A toy astronaut wears a life-support pack that is pressed on once at the factory, 60,000 a year. Its only hold is a 3.6 mm hole in the torso's back, through a wall about 1.75 mm thick; an inner frame lies 3.0 mm in from the outer face and must not be touched. Measured from that hole, the arms swing past 11 mm to each side, and the helmet's lower edge turns 9.7 mm above.

The neighbours give the outline. At 15.2 mm wide the pack keeps 3.4 mm from each arm, and its top, 8.8 mm above the hole, stays 0.9 mm under the helmet. It is 17.3 mm high and 6.8 mm deep, with rounded corners.

The peg can be only so long, because the frame lies 3.0 mm in. At 2.6 mm it passes right through the wall and stops 0.4 mm short. A ring at its root, slightly over 3.6 mm, and four slim crush ribs hold it in the hole without glue.

The pack is an ABS shell, open toward the body, with walls of 1.4 to 1.6 mm. A 4.6 mm post in the middle joins the peg to the outer wall. A 1.4 mm hole cores peg and post, so that the thick spot doesn't sink. It comes from a two-plate injection mould parted at the rim.

The model, in build123d:

```python
"""Backpack. About its peg; hollow toward the back that carries it."""

import math
from build123d import *

DRAFT = 0.7
RING = 1.014  # the ring at a peg's root is so many times as wide as its socket
SLIP = 0.2  # close fit, on diameter
RIB_R, RIB_PROUD = 0.25, 0.1  # crush ribs on pegs that are pressed in once: 0.2 tight, twice the scatter
PLUG_D = 3.6
ADD = Mode.ADD
CUT = Mode.SUBTRACT


def point(axis, u, v, level):
    return Vector(*{"x": (level, u, v), "y": (u, level, v), "z": (u, v, level)}[axis])


def rect(u0, u1, v0, v1, r=0):
    return [(u0, v0, r), (u1, v0, r), (u1, v1, r), (u0, v1, r)]


def disc(u, v, r):
    return [(u, v, r)]


def polar(r, angle, u=0, v=0):
    return u + r * math.cos(math.radians(angle)), v + r * math.sin(math.radians(angle))


def sketch(axis, corners, level, inset=0):
    """The face inside the corners at that level, drawn in all round by inset. One corner gives a circle."""
    if len(corners) == 1:
        u, v, r = corners[0]
        return Face(Wire.make_circle(r - inset, Plane(point(axis, u, v, level), point(axis, 1, 0, 0), point(axis, 0, 0, 1))))
    flat = [Vector(c[0], c[1]) for c in corners]
    hand = math.copysign(1, sum(a.cross(b).Z for a, b in zip(flat, flat[1:] + flat[:1])))
    bends = []
    for k, corner in enumerate(corners):
        a, b = (flat[k] - flat[k - 1]).normalized(), (flat[(k + 1) % len(flat)] - flat[k]).normalized()
        bend = math.atan2(a.cross(b).Z, a.dot(b))
        at = flat[k] + Vector(-a.Y - b.Y, a.X + b.X) * (hand * inset / (1 + a.dot(b)))
        r = max(corner[2] - math.copysign(1, bend * hand) * inset, 0.1) if len(corner) > 2 and corner[2] else 0
        run = r * math.tan(abs(bend) / 2)
        crown = at + (b - a).normalized() * (r / math.cos(bend / 2) - r) if r else at
        bends.append([point(axis, p.X, p.Y, level) for p in (at - a * run, crown, at + b * run)])
    edges = []
    for (start, crown, end), (following, _, _) in zip(bends, bends[1:] + bends[:1]):
        if (end - start).length > 1e-6:
            edges.append(Edge.make_three_point_arc(start, crown, end))
        if (following - end).length > 1e-6:
            edges.append(Edge.make_line(end, following))
    return Face(Wire(edges))


def pad(axis, corners, start, end, parting=None, mode=ADD, draft=DRAFT):
    """A drafted extrusion, true to size at the parting (or its start). Away from there a boss narrows and a pocket widens."""
    parting = start if parting is None else parting
    slope = math.tan(math.radians(draft)) * (-1 if mode == CUT else 1)
    levels = [start, parting, end] if min(start, end) < parting < max(start, end) else [start, end]
    return loft([sketch(axis, corners, h, slope * abs(h - parting)) for h in levels], ruled=True, mode=mode)


def pillow(axis, corners, levels, mode=ADD):
    """A loft through one outline, drawn in by each (level, inset)."""
    return loft([sketch(axis, corners, level, inset) for level, inset in levels], ruled=True, mode=mode)


def spin(axis, centre, profile, mode=ADD):
    """A revolve of corners (radius, level) about the line along axis through centre."""
    seat = Plane(point(axis, *centre, 0), point(axis, 1, 0, 0), point(axis, 0, 0, 1))
    return revolve(seat * sketch("y", profile, 0), Axis(seat.origin, seat.z_dir), mode=mode)


def ribs(axis, centre, d, root, tip, angles=(0, 90, 180, 270), proud=RIB_PROUD):
    """Slim ribs along a pin, which stand proud of its socket's diameter d."""
    back = tip - math.copysign(0.3, tip - root)
    for angle in angles:
        spin(axis, polar(d / 2 + proud - RIB_R, angle, *centre), [(0, root), (RIB_R, root), (RIB_R, back), (0.08, tip), (0, tip)])


def peg(axis, centre, d, root, mouth, tip, lead=0.3, tight=RING):
    """A peg for a socket of diameter d. Its core slips in, its ribs grip, and a short ring is tight in the socket's mouth."""
    way, full, slim = math.copysign(1, tip - root), d * tight / 2, (d - SLIP) / 2
    ring = mouth + way * min(0.7, abs(tip - mouth) / 3)
    spin(axis, centre, [(0, root), (full, root), (full, ring), (slim, ring + way * 0.25), (slim, tip - way * lead), (slim - lead, tip), (0, tip)])
    ribs(axis, centre, d, root, tip - way * lead)


with BuildPart() as pack:
    pillow("y", rect(-7.6, 7.6, -8.5, 8.8, 2.4), [(0, 0), (5.6, 0.15), (6.8, 1.2)])
    pad("y", rect(-6.1, 6.1, -7, 7.3, 1), 5.2, -1, mode=CUT)
    pad("y", disc(0, 0, 2.3), 5.6, 0)
    peg("y", (0, 0), PLUG_D, 1, 0, -2.6)
    pad("y", disc(0, 0, 0.7), 5, -3, mode=CUT)

result = pack.part
```
